Operators charge a circuit breaker by hand through a hole in its moulded ABS front panel. The warnings for that job have to be readable beside the hole.

- Datum: the centre of the 29 mm crank hole.
- Flat panel surface is free from 66 mm left to 25 mm right of the datum, and from 15 to 139 mm below it.
- The text needs an area of at least 40 x 100 mm, upright.
- The panel behind can't be reached once the breaker is built, and must not be pierced.
- Hands and a crank move past, so nothing may catch; stand out by 1 mm at most.
- Indoor use with occasional wiping, for the breaker's whole life.
- 800 a year.

The panel may not be pierced, so the plate is a plain sheet without holes and is glued on. Aluminium 5052 doesn't rust and stands occasional wiping. Bare metal carries no warnings, though, and wiping could wear ink off its surface within the breaker's life. So the plate is anodised, the warnings are printed in black into the open pores of that layer, and the layer is sealed over them.

At 44 x 110 mm it holds the 40 x 100 mm text with a margin, and fits the free surface below the crank hole. It is 0.5 mm thick: flat enough to glue, and half of what may stand out. The corners have a 2 mm radius, so they neither scratch a hand nor lift easily. That radius rounds only the outline, and the laser leaves the edges of both faces sharp where hands move past. They are therefore deburred all round, before anodising, so that the layer covers them too.

Laser cutting suits 800 a year, because a change of size or outline needs no new tool.

The part in FreeCAD (millimetres):

```python
"""Warning plate.

The origin is the middle of its glued back, 1 mm right of the crank hole's centre and 82.2 mm below it.
The front faces -Y, and Z is up.
Once cut, the plate is deburred all round, anodised, printed with the warnings on its front, and sealed.
"""

import FreeCAD as App
import Part
from FreeCAD import Vector

wide = 44
high = 110
thick = 0.5

plate = Part.makeBox(wide, thick, high, Vector(-wide / 2, -thick, -high / 2))
corners = [e for e in plate.Edges if abs(e.Length - thick) < 1e-6]
plate = plate.makeFillet(2, corners)

result = plate
Part.show(result)
```
